This bolt fixes a guide rod to the tool plate of an air cylinder, in a joint that is knocked at every end of stroke.

- Yearly need: 40,000.
- The plate offers a recess 17 mm across and 5 mm deep, then a 10.5 mm hole through a 2.5 mm floor. The tool lies flat on the plate, so nothing may stand out of the recess.
- Behind the floor, the rod has an M10 thread with 17 mm of full depth.
- Clamp force is 10 kN at 20 N m, tightened from the front. Thread adhesive in the rod locks the bolt against the knocks.
- The floor is mild steel; keep the pressure on it under 200 MPa.
- Indoor air, -10 to 60 °C.

Even a standard low M10 head, to DIN 7984, is 6 mm high and the recess is 5 mm deep, so the bolt has to be special. At 40,000 a year it can be cold headed in two blows and the thread rolled from a 9 mm blank, with no material cut away.

The head is 4.8 mm high and 15.5 mm across. Inside its rounded edge it bears on about 83 mm², so 10 kN puts 120 MPa on the plate.

A length of 16 mm puts 13.5 mm into the rod and stops short of the end of its thread. The stress in the thread is 10,000 / 58 = 172 MPa, well within class 8.8, to which the 23MnB4 is hardened and tempered. The 6 mm socket is 3.4 mm deep and leaves 1.4 mm of head beneath it. A 0.4 mm radius eases the corner under the head. Nickel plating keeps off rust.

The part in build123d (millimetres):

```python
"""Guide bolt. Low-head M10 bolt. z = 0 is the face under the head."""

from build123d import *

M10 = (10, 1.5, 8.5)
BOLT_L, BOLT_THREAD, BOLT_HEAD_D, BOLT_HEAD_H = 16, 14, 15.5, 4.8  # guide bolt, M10
BOLT_HEX, BOLT_HEX_DEPTH, BOLT_EDGE_R = 6, 3.4, 0.4
BOLT_BLANK_D, BOLT_POINT = 9, 0.6
BASED = (Align.CENTER, Align.CENTER, Align.MIN)


def hex_socket(top, across_flats, depth):
    with BuildSketch(Plane.XY.offset(top)) as sketch:
        RegularPolygon(across_flats / 2, 6, major_radius=False)
    extrude(sketch.sketch, -depth, mode=Mode.SUBTRACT)


with BuildPart() as bolt:
    Cylinder(BOLT_HEAD_D / 2, BOLT_HEAD_H, align=BASED)
    Cylinder(BOLT_BLANK_D / 2, BOLT_L, rotation=(180, 0, 0), align=BASED)
    fillet(bolt.edges().filter_by(GeomType.CIRCLE).sort_by(Axis.Z)[1:], BOLT_EDGE_R)
    chamfer(bolt.edges().sort_by(Axis.Z)[0], BOLT_POINT)
    with Locations((0, 0, BOLT_POINT - BOLT_L)):
        Cylinder(M10[0] / 2, BOLT_THREAD - BOLT_POINT, align=BASED)
    hex_socket(BOLT_HEAD_H, BOLT_HEX, BOLT_HEX_DEPTH)

result = bolt.part
```
